- It turns a robot arm through a right angle, from the elbow joint's output to the forearm tube. Datum: the face where it meets the joint, z along the joint's axis and away from the joint.
- Joint side: a flange 102 mm across with a socket of 84 mm, 9.5 mm deep. Sixteen M4 screws come in radially at z = −5, the first 11.25° from +x. Two 5 mm dowels stand on a 76 mm circle, along x, 4 mm proud of this part.
- Forearm side: a tube along +x, its axis at z = 50 and its end at x = 54. It is 66 mm outside and 56 mm inside, for 26 mm of depth. Three M5 screws come in radially, 12.5 mm from its end: 30° to either side of +z, and from +y.
- Three wires with 4.6 mm plugs are threaded through.
- Peak torque about the joint's axis: 200 N m.
- 50 a year.

A hollow bend that shrinks from 102 to 66 mm is slow to mill from solid, and 50 a year don't pay for a die. It is sand cast in A356 on a core, with walls of about 4.5 mm, and only the two spigots are milled.

The joint's spigot is 83.95 mm across and 9.3 mm long, so it seats on its face and not in the socket's floor. Its wall is 8 mm, to give the M4 screws thread. At 200 N m each of the sixteen carries 200 / 0.042 / 16 = 300 N.

The forearm's spigot is 55.9 mm across and 25 mm long. The 0.1 mm of play leaves room for adhesive, and the three screws clock the tube and back the bond. At its root, with a 46 mm bore, 200 N m makes 200,000 / 9,285 = 22 MPa. That bore also lets the plugs through easily.

The model, in build123d:

```python
"""Elbow bend."""

import math
from functools import cache
from types import SimpleNamespace as Sizes
from build123d import *

BOARD = 1.6
ELBOW_OFFSET = 121.5
FOREARM = 376
WALL = 4
JOINT_GAP = 0.5
LARGE = Sizes(
    name="Large", ratio=120, speed=150, rated=118, peak=200,
    ring=11, ring_screw=4, ring_count=16, ring_dowel=(5, 10), spigot_wall=8, socket_floor=-2,
    bearing=(28, 95, 15), race=66, count=8, screw=4, outer_circle=83, outer_length=20, out_screw=8, out_circle=42, out_length=18,
    web_end=38, pilot=67, spline=85, spline_circle=75, spline_end=47, cup=62, boss=40, boss_thick=6, tie_length=60, tie_angle=22.5, dowels=(11.25, 191.25),
    ball=(30, 42, 7), shaft_seal=36, stator=68, stator_bore=44, stator_length=22, rotor_bore=32, collar=35,
    nose_seal=(24, 32, 4), gear_seat=26, land=28, flat=0.8, ring_seat=26, shaft_bore=22, tube=21, tube_bore=17, tail_ball=(20, 27, 4), bus_angle=180, lead_angle=90, brake_angle=270, wire=2.6, lead=2.2,
    brake=56, brake_hub=36, brake_circle=47, brake_screw=3, posts=(45, 135, 225, 315), encoder=42, board=86, socket_r=31, arch=7.5)
SMALL = Sizes(
    name="Small", ratio=100, speed=180, rated=22, peak=34,
    ring=8, ring_screw=3, ring_count=8, ring_dowel=(3, 8), spigot_wall=6, socket_floor=-1,
    bearing=(16, 70, 12), race=41.5, count=6, screw=3, outer_circle=57, outer_length=16, out_screw=5, out_circle=27, out_length=14,
    web_end=31, pilot=48, spline=60, spline_circle=54, spline_end=38, cup=43, boss=27, boss_thick=5, tie_length=50, tie_angle=30, dowels=(),
    ball=(17, 26, 5), shaft_seal=22, stator=48, stator_bore=29, stator_length=16, rotor_bore=19, collar=21,
    nose_seal=(14, 20, 3), gear_seat=15, land=16, flat=0.4, ring_seat=15, shaft_bore=11.8, tube=11, tube_bore=8, tail_ball=(10, 15, 3), bus_angle=225, lead_angle=120, brake_angle=272, wire=2.2, lead=2.6,
    brake=40, brake_hub=22, brake_circle=33, brake_screw=2.5, posts=(60, 180, 300), encoder=28, board=68, socket_r=23, arch=9.6)
DOWEL_OUT = 4
BEARING_Z = 4
POST_LENGTH = 17
ENCODER_RING = 2.5
ENCODER_HUB = 0.4
READ_HEAD = 2
AIR_GAP = 0.5
CIRCLIPS = {10: Sizes(groove=9.6, thick=1, wide=1.8), 15: Sizes(groove=14.3, thick=1, wide=2.2), 20: Sizes(groove=19, thick=1.2, wide=2.6), 26: Sizes(groove=24.9, thick=1.2, wide=3.1)}  # DIN 471
for d in (LARGE, SMALL):
    d.web_z = BEARING_Z + d.bearing[2]
    d.gear_end = d.spline_end - 2
    d.gear_z = d.web_end - 2
    d.front_ball = d.spline_end + 4
    d.stator_z = d.front_ball + d.ball[2] + 1
    d.rear_ball = d.stator_z + d.stator_length + 1
    d.case_end = d.rear_ball + 1.5
    d.brake_z = d.rear_ball + d.ball[2] + 2
    d.board_z = d.brake_z + POST_LENGTH
    d.motor_ring = d.board_z - READ_HEAD - AIR_GAP - ENCODER_RING
    d.joint_ring = d.board_z + BOARD + READ_HEAD + AIR_GAP
    d.tail_z = d.joint_ring + ENCODER_RING + ENCODER_HUB
    d.tail_clip = d.tail_z + d.tail_ball[2]
    d.tube_end = d.tail_clip + CIRCLIPS[d.tail_ball[0]].thick + 1.8
ELBOW = Sizes(name="Elbow", drive=LARGE, d=103, port_z=60, port_d=100, shoulder=59, rim=31, cap_z=118, cap_high=11, cap_circle=86, spigot=84, seal=(89, 95))
WRIST = Sizes(name="Wrist", drive=SMALL, d=85, port_z=47, port_d=82, shoulder=47, rim=27, cap_z=99, cap_high=12, cap_circle=70, spigot=68, seal=(73, 79))
BEND = Sizes(d=102, high=ELBOW_OFFSET - ELBOW.port_z - JOINT_GAP - LARGE.ring, reach=54, lap=25, nose=56, bore=46)
LAP_SCREWS = (30, -30, -90)  # from +z toward -y, so the last is on +y; they clock the forearm tube and back its bond
FORE_TUBE = Sizes(d=66, bore=54, collar=76, length=FOREARM - BEND.reach - WRIST.shoulder)
SPIGOT_FIT = 0.05
BOND_PLAY = 0.1
ON = (Align.CENTER, Align.CENTER, Align.MIN)
X, Y, Z = Vector(1, 0, 0), Vector(0, 1, 0), Vector(0, 0, 1)


def polar(r, angle):
    return r * math.cos(math.radians(angle)), r * math.sin(math.radians(angle))


def frame(origin, z_dir, x_dir=None):
    return Location(Plane(origin=origin, x_dir=x_dir, z_dir=z_dir))


def bolt_circle(d, count, z, start=0, way=1):
    """Places on a circle of diameter d, looking up (way 1) or down (way -1)."""
    return [frame((*polar(d / 2, start + 360 * k / count), z), Z * way) for k in range(count)]


def radial(d, count, z):
    """Places round a cylinder of diameter d, looking outward."""
    return [frame((*polar(d / 2, a), z), (*polar(1, a), 0), Z) for a in (360 * (k + 0.5) / count for k in range(count))]


def outline(points, plane=Plane.XY):
    """A sketch through points; a third number chamfers that corner, or rounds it if negative."""
    with BuildSketch(plane) as sketch:
        with BuildLine():
            Polyline(*[p[:2] for p in points], close=True)
        make_face()
        for x, y, size in (p for p in points if len(p) > 2):
            corner = sketch.vertices().sort_by_distance((x, y, 0))[0]
            chamfer(corner, size) if size > 0 else fillet(corner, -size)
    return sketch.sketch


def lathe_section(points):
    """The half section of a round piece, from (diameter, z) corners."""
    return outline([(p[0] / 2, *p[1:]) for p in points], Plane.XZ)


def rod(d, z0, z1, mode=Mode.ADD):
    with Locations((0, 0, z0)):
        Cylinder(d / 2, z1 - z0, align=ON, mode=mode)


def block(x, y, z, mode=Mode.ADD):
    with Locations((min(x), min(y), min(z))):
        Box(abs(x[1] - x[0]), abs(y[1] - y[0]), abs(z[1] - z[0]), align=Align.MIN, mode=mode)


def drilled(d, depth, above=0):
    rod(d, -depth, above, Mode.SUBTRACT)


def pointed(d, depth):
    """A dowel's blind hole, which ends in the drill's point."""
    add(revolve(lathe_section([(0, -depth - 0.3 * d), (d, -depth), (d, 0), (0, 0)]), Axis.Z, mode=Mode.PRIVATE), mode=Mode.SUBTRACT)


def spigot_length(d):
    return d.ring + JOINT_GAP + d.socket_floor - 0.2


def spigot_bore(h):
    return h.spigot - 2 * h.drive.spigot_wall


def spigot_section(h):
    """Corners of a spigot that stands on z = 0, from its root to its bore."""
    tip = spigot_length(h.drive)
    return [(h.spigot - SPIGOT_FIT, 0), (h.spigot - SPIGOT_FIT, tip, 0.5), (spigot_bore(h), tip)]


def ring_dowels(h, z, way=1):
    """Two dowels, pressed into a spigot's end, slip into the output flange and clock it; the ring of sunk screws carries the torque."""
    return bolt_circle(h.spigot - h.drive.spigot_wall, 2, z, way=way)


def spigot_holes(h, at, dowels=True):
    """The ring of threads in the spigot that stands on that place, and its dowels' holes."""
    d = h.drive
    with Locations(*[at * p for p in ring_screws(d, h.spigot)]):
        drilled(d.ring_screw, d.spigot_wall + 1)
    if dowels:
        with Locations(*[at * p for p in ring_dowels(h, spigot_length(d))]):
            pointed(d.ring_dowel[0], d.ring_dowel[1] - DOWEL_OUT + 1)


def ring_screws(d, outside, face=0, way=1):
    """They stand beyond the face on which the two modules meet."""
    return radial(outside, d.ring_count, face + way * (d.ring / 2 - 0.5))


BEND_ROWS = [((51, 0), (-51, 0)), ((50, 4), (-50, 22)), ((49, 8), (-40, 46)), ((49, 12), (-20, 68)), ((50, 15), (6, 80)), ((52, 16.6), (32, 83))]


@cache
def bend_body(wall=0):
    rows = [*BEND_ROWS, ((BEND.reach, BEND.high - FORE_TUBE.d / 2), (BEND.reach, BEND.high + FORE_TUBE.d / 2))]
    with BuildPart() as body:
        for (xi, zi), (xo, zo) in rows:
            inner, outer = Vector(xi, 0, zi), Vector(xo, 0, zo)
            with BuildSketch(Plane(origin=(inner + outer) / 2, x_dir=inner - outer, z_dir=(inner - outer).cross(Y))):
                Circle((inner - outer).length / 2 - wall)
        loft()
    return body.part


def bend_nose():
    return frame((BEND.reach, 0, BEND.high), X, Z)


def lap_screws(d):
    return [frame((*polar(d / 2, angle), BEND.lap / 2), (*polar(1, angle), 0), Z) for angle in LAP_SCREWS]


def bend_room():
    with BuildPart() as room:
        add(bend_body(WALL + 0.5))
        block((-BEND.d, BEND.reach - 6), (-BEND.d, BEND.d), (6, BEND.d), Mode.INTERSECT)
        rod(spigot_bore(ELBOW), -LARGE.ring - 30, 8)
        with Locations(bend_nose()):
            rod(BEND.bore, -8, BEND.lap + 30)
    return room.part


with BuildPart() as elbow:
    add(bend_body())
    revolve(lathe_section([(0, 0), *[(p[0], -p[1], *p[2:]) for p in spigot_section(ELBOW)[:2]], (0, -spigot_length(LARGE))]), Axis.Z)
    with Locations(bend_nose()):
        add(revolve(lathe_section([(0, 0), (BEND.nose - BOND_PLAY, 0), (BEND.nose - BOND_PLAY, BEND.lap, 0.5), (0, BEND.lap)]), Axis.Z, mode=Mode.PRIVATE))
    add(bend_room(), mode=Mode.SUBTRACT)
    spigot_holes(ELBOW, Rot(180, 0, 0))
    with Locations(*[bend_nose() * at for at in lap_screws(BEND.nose)]):
        drilled(5, (BEND.nose - BEND.bore) / 2 + 1)

result = elbow.part
```
